- Carries a servo motor's rotor and is its output.
- Datum: mounting face; plus is toward the tip.
- Output: 24 h6, tip at +55 mm, 8 × 7 × 36 mm key.
- Lip seal for 30 mm, from +3 to −4 mm, slid on from the front.
- Front bearing, bore 30 mm, from −6.5 to −22.5 mm, fixed both ways; a 1.5 mm circlip holds its front.
- Two rotor cores with balance rings, bore 34 mm, from −27.5 to −85.5 mm.
- Brake hub, bore 28 mm, from −88 to −108 mm; 8 × 7 × 18 mm key, circlip behind.
- Rear bearing, bore 20 mm, from −112 to −126 mm.
- Encoder hub, bore 10 mm, seated at −135 mm and drawn on by an M4 screw; the shaft passes a 17 mm hole before it.
- Loads: 28.5 N m; proof 2,058 N across the tip and 980 N inward.
- 20,000 a year.

All the pieces slide on from one end or the other, so the diameters fall both ways from a 38 mm collar, which stops the front bearing on one side and the rotor on the other. To the rear they step down through 34, 28, 20, 14 and 10 mm.

The 24 mm output is fixed, and its root has the highest plain stress: 2,058 N × 50 mm is 103 N m, or 76 MPa. A 1 mm root radius softens the step. The front circlip's groove, 28.6 mm across, has 2,058 N × 61.5 mm, which is 127 N m or 55 MPa, but its sharp corners raise that about threefold in a turning shaft, to 165 MPa, so the groove counts for more than the root. C45 endures about 250 MPa in such bending, which leaves a reserve even at the proof load. Behind the output a short cone, from 27.5 to 30 mm, opens the seal's lip. A start at 28.5 mm would be 1 mm too wide for a 30 mm seal, whose lip could catch on the edge and tear. The cone rises at 30° over 2.2 mm and ends at +2.8 mm, just ahead of the seal's lips.

The core seat is 34.05 mm, for a shrink fit. Bearing seats are 0.01 mm over size, so the inner rings can't creep. The shaft is turned from both ends and its keyways milled 4 mm deep. The seal's track is hardened against wear, then all seats are ground between centres, which keeps them concentric. The roots at the seats' shoulders have a 0.3 mm radius, because no wheel can grind them sharp and a sharp root would raise the stress; the mating pieces' chamfers of 0.5 mm or more clear it. The rear centre is also the M4 thread.

CAD program (build123d, mm):

```python
"""Shaft. Its keyways face +x."""

from build123d import *

Z_TIP = 55
Z_COLLAR = 5
Z_FRONT_BEARING = -6.5  # front face
Z_STACK = -29.5  # front face of the rotor cores
Z_REAR_BEARING = -112  # front face
Z_BASE = -133.5  # seat of the encoder base
LEAD_IN = 0.5
SHRINK = 0.05  # interference of a shrink fit between ground faces
BEARING_FIT = 0.01  # k5 on the shaft
KEY_FIT = 0.03  # a keyway P9 is so much narrower than its key
PITCH = {3: 0.5, 4: 0.7, 5: 0.8, 6: 1}
CORE_BORE = 34
RING_T = 2
SHAFT_D, SHAFT_ROOT_R, TIP_CHAMFER = 24, 1, 0.7  # h6
CENTRE_D, CENTRE_DRILL, CENTRE_DEPTH = 4.5, 2, 5
SEAL_NOSE_D, SEAL_NOSE_L = 27.5, 2.2  # a cone of 30 degrees, which opens the seal's lip
SEAT_ROOT_R = 0.3  # left by the grinding wheel; the mating pieces' chamfers clear it
COLLAR_D = 38
OUT_KEY = (8, 7, 36)
OUT_KEY_FROM_TIP = 5
KEY_DEPTH = 4
HUB_KEY, BRAKE_SEAT_D = (8, 7, 18), 28
FRONT_BEARING, REAR_BEARING = (30, 62, 16), (20, 47, 14)  # 6206 and 6204
FRONT_CLIP = 28.6
HUB_CLIP = 26.6
CLIP_SLOT = 1.6
NECK_D, STUB_D, STUB_L, STUB_M, STUB_THREAD = 14, 10, 8, 4, 10  # the encoder's end
STUB_CENTRE_D, STUB_DRILL = 5, STUB_THREAD + 3
Z_HUB = -88
HUB_L = 20
BASE_PILOT_L = 1.5
Z_FRONT_SHOULDER = Z_FRONT_BEARING - FRONT_BEARING[2]
Z_STUB = Z_BASE - BASE_PILOT_L


def half_section(points):
    """The section of a turned shape from (radius, z) or (radius, z, corner radius)."""
    with BuildSketch(Plane.XZ) as section:
        Polygon(*[p[:2] for p in points], align=None)
        for r, z, corner in (p for p in points if len(p) == 3):
            fillet(section.vertices().sort_by_distance((r, z, 0))[0], corner)
    return section.sketch


def ring(outside, inside, length):
    with BuildPart() as part:
        with BuildSketch():
            Circle(outside / 2)
            Circle(inside / 2, mode=Mode.SUBTRACT)
        extrude(amount=length)
    return part.part


Z_RING = Z_STACK + RING_T
Z_HUB_CLIP = Z_HUB - HUB_L
Z_OUT_KEY = Z_TIP - OUT_KEY_FROM_TIP - OUT_KEY[2] / 2
Z_HUB_KEY = Z_HUB - HUB_L / 2
Z_SHAFT_END = Z_STUB - STUB_L
REAR_STEPS = [(CORE_BORE + SHRINK, Z_HUB, 0.8), (BRAKE_SEAT_D - 0.02, Z_REAR_BEARING, LEAD_IN), (REAR_BEARING[0] + BEARING_FIT, Z_REAR_BEARING - REAR_BEARING[2] - 1, 0.8),
              (NECK_D, Z_STUB, 0.3), (STUB_D - 0.02, Z_SHAFT_END, LEAD_IN)]
JOURNAL_D = FRONT_BEARING[0] + BEARING_FIT
SHAFT_FRONT = [(SHAFT_D / 2 - TIP_CHAMFER, Z_TIP), (SHAFT_D / 2, Z_TIP - TIP_CHAMFER), (SHAFT_D / 2, Z_COLLAR, SHAFT_ROOT_R), (SEAL_NOSE_D / 2, Z_COLLAR), (JOURNAL_D / 2, Z_COLLAR - SEAL_NOSE_L),
               (JOURNAL_D / 2, Z_FRONT_SHOULDER, SEAT_ROOT_R), (COLLAR_D / 2, Z_FRONT_SHOULDER), (COLLAR_D / 2, Z_RING)]


def shaft_rear():
    points, z = [], Z_RING
    for d, end, lead in REAR_STEPS:
        points += [(d / 2, z, SEAT_ROOT_R), (d / 2, end + lead), (d / 2 - lead, end)]
        z = end
    return points


with BuildPart() as shaft:
    revolve(half_section([(0, Z_TIP), *SHAFT_FRONT, *shaft_rear(), (0, Z_SHAFT_END)]), Axis.Z)
    for groove, z in ((FRONT_CLIP, Z_FRONT_BEARING), (HUB_CLIP, Z_HUB_CLIP - CLIP_SLOT)):
        with Locations((0, 0, z)):
            add(ring(COLLAR_D, groove, CLIP_SLOT), mode=Mode.SUBTRACT)
    for (wide, _, long), z, d in ((OUT_KEY, Z_OUT_KEY, SHAFT_D), (HUB_KEY, Z_HUB_KEY, BRAKE_SEAT_D)):
        with BuildSketch(Plane.YZ.offset(d / 2 - KEY_DEPTH)), Locations((0, z)):
            SlotOverall(long, wide - KEY_FIT, rotation=90)
        extrude(amount=KEY_DEPTH + 1, mode=Mode.SUBTRACT)
    with Locations((0, 0, Z_TIP)):
        CounterSinkHole(CENTRE_DRILL / 2, CENTRE_D / 2, CENTRE_DEPTH, counter_sink_angle=60)
    with Locations(Location((0, 0, Z_SHAFT_END), (180, 0, 0))):
        CounterSinkHole(STUB_M / 2, STUB_CENTRE_D / 2, STUB_THREAD, counter_sink_angle=60)
        Hole((STUB_M - PITCH[STUB_M]) / 2, STUB_DRILL)

result = shaft.part
```
